A lit ring tumbles round a toy drone at 6 turns a second, and this piece closes it from above over a light strip. Sizes are from the ring's centre and its flat seam. The lower half is a channel from 76.5 to 82.5 mm radius. The strip stands across the seam at 77.4 mm radius, 3 mm high, with its lamps facing outward; it must not creep upward. Four 1.4 mm tapping screws, with heads 2.7 mm wide and 1.15 mm high, enter the lower half at 80.8 mm radius, at 60, 120, 240 and 300°. Six spring loops rise from the lower half at 30°, 90° and so on, just inside the 76.5 mm wall, with openings 2.4 mm wide and crossbars from 1.5 mm up. The light should show all round. People grab the ring, and every gram costs flight time. 100,000 a year; no slides in the mould.

It has to be light, tough and translucent, so I use milky PP, moulded as an open channel. It's 6 mm wide and 3.5 mm high with 0.75 mm walls and 2.5 mm outer corners. That is 7.3 mm² of section over a 500 mm length, about 3.3 g.

Twelve thin ribs inside end 1.55 mm above the seam, 0.05 mm over the strip's edge, and keep it down. Six barbs on the inner wall catch 0.35 mm under the loops, so the ring closes by hand and stays shut between the screws.

The screws have 1.6 mm holes and seats at 1.1 mm height, so their heads end at 2.25 mm. Seats at 2 mm would keep the heads below the top face too. But the round outer corner falls away there, and even bevelled heads would stand about 0.3 mm out of it, just where people grab the ring. At 1.1 mm even square-edged heads are sunk: the corner is still 2.28 mm high at their outer edge. The screws are 4 mm long, so that their points stay inside the lower half, and reach 2.9 mm into it. The head recesses are open to the outside, which leaves no thin sliver of wall beside them. The mould parts at the seam, and the core reaches up under the barbs' ramps, so no slide is needed.

The part in CadQuery (millimetres):

```python
"""Upper ring."""

import cadquery as cq

LOOP_WINDOW = 2.4
LOOP_GAP = 0.1
BARB, BARB_TOP = 0.35, 1.35
RING_D, RING_W, RING_H, RING_ROUND, RING_WALL = 165, 6, 7, 2.5, 0.75
RING_OUT, RING_IN = RING_D / 2, RING_D / 2 - RING_W
RIM_SCREW_R, RIM_SCREWS, CLIPS, RIM_SEAT = 80.8, (60, 120, 240, 300), 6, 1.1  # the seat sinks the heads under the round outer corner
STRIP_H = 3
STRIP_RIBS = 12
CLEAR_D = 1.6
HEAD_D = 2.7


def arc_piece(section, width):
    """The part of a ring of this section that lies at +X within a width."""
    return (
        cq.Workplane("XZ")
        .polyline(section)
        .close()
        .revolve(360, (0, 0, 0), (0, 1, 0))
        .intersect(cq.Workplane("XY").box(200, width, 200, centered=(False, True, True)))
    )


def snap_barb(face, way):
    """The barb that a loop rides over."""
    tip = face + way * (LOOP_GAP + BARB)
    return arc_piece([(face - way * 0.4, 0), (face, 0), (tip, BARB_TOP - 0.25), (tip, BARB_TOP), (face - way * 0.4, BARB_TOP)], LOOP_WINDOW - 0.4)


def ring_skin(inset=0):
    """Half of the ring's tube, above its seam."""
    low, high, top = RING_IN + inset, RING_OUT - inset, RING_H / 2 - inset
    section = (
        cq.Sketch()
        .polygon([(low, 0), (high, 0), (high, top), (low, top), (low, 0)])
        .vertices(">Y")
        .fillet(RING_ROUND - inset)
    )
    return cq.Workplane("XZ").placeSketch(section).revolve(360, (0, 0, 0), (0, 1, 0))


def turned(body, angle):
    return body.rotate((0, 0, 0), (0, 0, 1), angle)


def ring_channel():
    """Half of the tube, hollow, with its screw bosses and the ribs that hold the light strip."""
    boss_w = HEAD_D + 1.6
    boss = cq.Workplane("XY").center(RIM_SCREW_R + 2, 0).slot2D(4 + boss_w, boss_w).extrude(RING_H)
    ledge = STRIP_H / 2 + 0.05
    rib = (
        cq.Workplane("XZ")
        .polyline([(RING_IN, ledge), (RING_OUT, ledge), (RING_OUT, RING_H), (RING_IN, RING_H)])
        .close()
        .extrude(0.4, both=True)
    )
    inside = ring_skin(RING_WALL / 3)
    channel = ring_skin().cut(ring_skin(RING_WALL))
    for turn in RIM_SCREWS:
        channel = channel.union(turned(boss, turn).intersect(inside))
    for k in range(STRIP_RIBS):
        channel = channel.union(turned(rib, (k + 0.5) * 360 / STRIP_RIBS).intersect(inside))
    return channel


def head_notch():
    """The recess of a rim screw, open to the outside."""
    width = HEAD_D + 0.2
    return (
        cq.Workplane("XY", origin=(RIM_SCREW_R + 2, 0, RIM_SEAT))
        .slot2D(4 + width, width)
        .extrude(3)
    )


ring = ring_channel()

barb = snap_barb(RING_IN, -1)
for k in range(CLIPS):
    ring = ring.union(turned(barb, (k + 0.5) * 360 / CLIPS))

notch = head_notch()
clearance = cq.Workplane("XY").center(RIM_SCREW_R, 0).circle(CLEAR_D / 2).extrude(RING_H / 2, both=True)
for turn in RIM_SCREWS:
    ring = ring.cut(turned(notch, turn)).cut(turned(clearance, turn))

result = ring
```
